This piece closes the fuselage's left root fairing and receives the removable wing. Datum: the spar axis in the root plane; x outboard, y aft, z up. The wing slides on along the spar, 28.4° aft of x.

- The fairing's outside is a 9% section from y -61, z 0.6 to y 142, z -10; its shell is 0.45 mm thick. The wing's face stands 0.15 outboard of the root plane.
- A 12.6 mm spar socket passes through at the datum.
- The wing's 3 mm incidence pin, at y 85.3, z -8.0, reaches 10 mm inboard.
- Its latch arm, at y 40.6, z -3.7, is 8 wide along y and 2.4 thick. A barb 6.6 wide, square to the spar, hangs 1.3 below it, with its holding face 6.2 mm inboard along the spar. A finger lifts the arm from below.
- A 12 × 4 mm connector sits at y -28.4, z 1.3.
- Frames prop the inboard side at x -3.

Pin and latch each see up to 10 N. Dry, to 45 °C; 150 a year.

Three of the openings run at 28.4°, two of them with lead-ins, through a curved outline, so I print it in PA12 powder. The plate is 2.85 mm thick, from the frames to just short of the root plane, and is glued round its edge.

Behind it a 6.5 × 6 mm boss lengthens the pin's hole to about 11 mm, lead-in included. The hole is 3.35 mm. Over the 85 mm to the spar, its play lets the wing twist by about 0.24°. A cone opens the mouth to about 6 mm, so the pin finds it blind.

The latch runs through a slot 8.8 mm wide along y, above a ledge 2.45 mm thick. The barb overlaps the ledge by 1.25 mm: 10 N on some 8 mm² is about 1.2 MPa. Above the arm 1.6 mm stays free, enough to lift the barb clear. The slot flares by about 1.1 mm at the root face. The spar hole is 12.95 mm and the connector's window 12.35 × 4.35 mm.

The model, in FreeCAD:

```python
"""Left stub rib, in the aircraft's x, y and z: the brief's datum lies at (63, 98.4, 100.4)."""

import math

import FreeCAD as App
import Part
from FreeCAD import Vector

PLATE_BOND = 0.12
SLIP = 0.35  # play of the spar socket and the connector, which are glued in, and of the wing's pin, which slides
HULL_WALL = 0.45
ROOT_X, TIP_X = 63, 630
ROOT_GAP = 0.3
ROOT_LE, ROOT_TE = Vector(ROOT_X, 37.5, 101), Vector(ROOT_X, 240.5, 90.4)
TIP_LE, TIP_TE = Vector(TIP_X, 360, 92), Vector(TIP_X, 508, 96)  # 4.5 degrees of washout
FOIL_THICK, FOIL_CAMBER, FOIL_REFLEX = 0.09, 0.2, 0.6  # reflexed section
FOIL_EDGE = 0.4  # half the trailing edge's thickness
FOIL_POINTS = 16
SPAR_AT, PIN_AT, LATCH_AT, LEAD_AT = 0.3, 0.72, 0.5, 0.16  # fractions of the chord
SOCKET_D = 12.6
PIN_D = 3
PIN_MOUTH_D = 6
STUB_RIB_X = 60
LATCH_W = 8
LATCH_T = 2.4
LATCH_BARB = 1.3
LATCH_TIP_X = 46
LATCH_CATCH = 6
WING_PLUG = (4, 12, 4)


def block(x0, x1, y0, y1, z0, z1):
    return Part.makeBox(x1 - x0, y1 - y0, z1 - z0, Vector(x0, y0, z0))


def rod(start, way, d, length):
    return Part.makeCylinder(d / 2, length, start, way)


def foil_height(u, chord, side):
    """Height of the upper (side 1) or lower (-1) surface over the chord line, at the fraction u of the chord."""
    half = 5 * FOIL_THICK * (0.2969 * u**0.5 - 0.126 * u - 0.3516 * u**2 + 0.2843 * u**3 - 0.1036 * u**4)
    return chord * (FOIL_CAMBER * u * (1 - u) * (FOIL_REFLEX - u) + side * half) + side * FOIL_EDGE * u


def foil_side(le, te, side, depth, edge):
    """Points from the leading to the trailing edge on one side of the section, `depth` under the surface, ending where its half thickness is `edge`."""
    chord, along = (te - le).Length, (te - le).normalize()
    end = next(u / 500 for u in range(500, 0, -1) if sum(s * foil_height(u / 500, chord, s) for s in (1, -1)) / 2 - depth >= edge - 1e-6)
    points = [le + along * (depth * 1.15)]
    for k in range(1, FOIL_POINTS + 1):
        u = end * (k / FOIL_POINTS) ** 2
        rise = (foil_height(u, chord, side) - foil_height(u * 0.99, chord, side)) / (0.01 * u * chord)
        sink = depth / math.hypot(1, rise)
        points.append(le + along * (u * chord + side * rise * sink * 1.15) + Vector(0, 0, foil_height(u, chord, side) - side * sink))
    return points


def spline(points):
    curve = Part.BSplineCurve()
    curve.interpolate(Points=points, Parameters=[float(i) for i in range(len(points))])
    return curve.toShape()


def foil_wire(le, te, depth, edge):
    """A closed section."""
    upper, lower = (foil_side(le, te, side, depth, edge) for side in (1, -1))
    return Part.Wire([spline(upper[::-1] + lower[1:]), Part.LineSegment(lower[-1], upper[-1]).toShape()])


def wing_edges(x):
    t = (x - ROOT_X) / (TIP_X - ROOT_X)
    return ROOT_LE + (TIP_LE - ROOT_LE) * t, ROOT_TE + (TIP_TE - ROOT_TE) * t


def wing_point(x, u):
    """The point on the camber line at x and the fraction u of the chord."""
    le, te = wing_edges(x)
    return le + (te - le) * u + Vector(0, 0, sum(foil_height(u, (te - le).Length, s) for s in (1, -1)) / 2)


def wing_slice(x0, x1, depth, edge):
    """A length of the room inside the wing."""
    return Part.makeLoft([foil_wire(*wing_edges(x), depth, edge) for x in (x0, x1)], True, True)


SPAR_ROOT = wing_point(ROOT_X, SPAR_AT)
SPAR_WAY = (wing_point(TIP_X, SPAR_AT) - SPAR_ROOT).normalize()  # the wing slides on along its spar
PIN_ROOT, LATCH_ROOT, LEAD_ROOT = (wing_point(ROOT_X, u) for u in (PIN_AT, LATCH_AT, LEAD_AT))


def bar_section(root, x, wide, low, high):
    start = root + SPAR_WAY * ((x - ROOT_X) / SPAR_WAY.x)
    corners = [start + Vector(0, y, z) for y, z in ((-wide / 2, low), (wide / 2, low), (wide / 2, high), (-wide / 2, high))]
    return Part.makePolygon(corners + corners[:1])


def swept(root, x0, x1, wide, low, high):
    """A bar along the spar's direction from x0 to x1, round a point of the wing's root."""
    return Part.Face(bar_section(root, x0, wide, low, high)).extrude(SPAR_WAY * ((x1 - x0) / SPAR_WAY.x))


def flared(root, x0, x1, wide, low, high, grow):
    """Such a bar, grown all round at x1: a lead-in."""
    return Part.makeLoft([bar_section(root, x0, wide, low, high), bar_section(root, x1, wide + 2 * grow, low - grow, high + grow)], True, True)


def plug_window(x0, x1):
    half_y, half_z = (WING_PLUG[1] + SLIP) / 2, (WING_PLUG[2] + SLIP) / 2
    return block(x0, x1, LEAD_ROOT.y - half_y, LEAD_ROOT.y + half_y, LEAD_ROOT.z - half_z, LEAD_ROOT.z + half_z)


def make_left_stub_rib():
    """Closes the root fairing, and takes the wing's pin, latch and plug."""
    web = wing_slice(STUB_RIB_X, ROOT_X - ROOT_GAP / 2, HULL_WALL + PLATE_BOND, 0.8)
    rib = web.common(web.translated(Vector(0, 0, 0.15)))  # more glue below, where the shell is nearly flat
    ledge = swept(LATCH_ROOT, LATCH_TIP_X, STUB_RIB_X + 1, LATCH_W + 3, -LATCH_T / 2 - 2.5, 0)
    ledge = ledge.common(rod(LATCH_ROOT - SPAR_WAY * LATCH_CATCH, SPAR_WAY, 40, 20))  # the latch's ledge
    rib = rib.fuse(ledge).removeSplitter()
    rib = rib.fuse(swept(PIN_ROOT, ROOT_X - 10, STUB_RIB_X + 1, 6.5, -3, 3)).removeSplitter()
    rib = rib.cut(rod(SPAR_ROOT - SPAR_WAY * 15, SPAR_WAY, SOCKET_D + SLIP, 25))
    rib = rib.cut(rod(PIN_ROOT - SPAR_WAY * 14, SPAR_WAY, PIN_D + SLIP, 18))
    rib = rib.cut(Part.makeCone(PIN_D / 2, PIN_MOUTH_D / 2 + 1, 4, PIN_ROOT - SPAR_WAY * 2.6, SPAR_WAY))
    slot = (LATCH_W + 0.8, -LATCH_T / 2 - 0.05, LATCH_T / 2 + LATCH_BARB + 0.3)
    rib = rib.cut(swept(LATCH_ROOT, LATCH_TIP_X, ROOT_X + 1, *slot))
    rib = rib.cut(flared(LATCH_ROOT, ROOT_X - 1.8, ROOT_X, *slot, 1.2))
    rib = rib.cut(plug_window(STUB_RIB_X - 1, ROOT_X + 1))
    return rib.removeSplitter()


result = make_left_stub_rib()
Part.show(result)
```
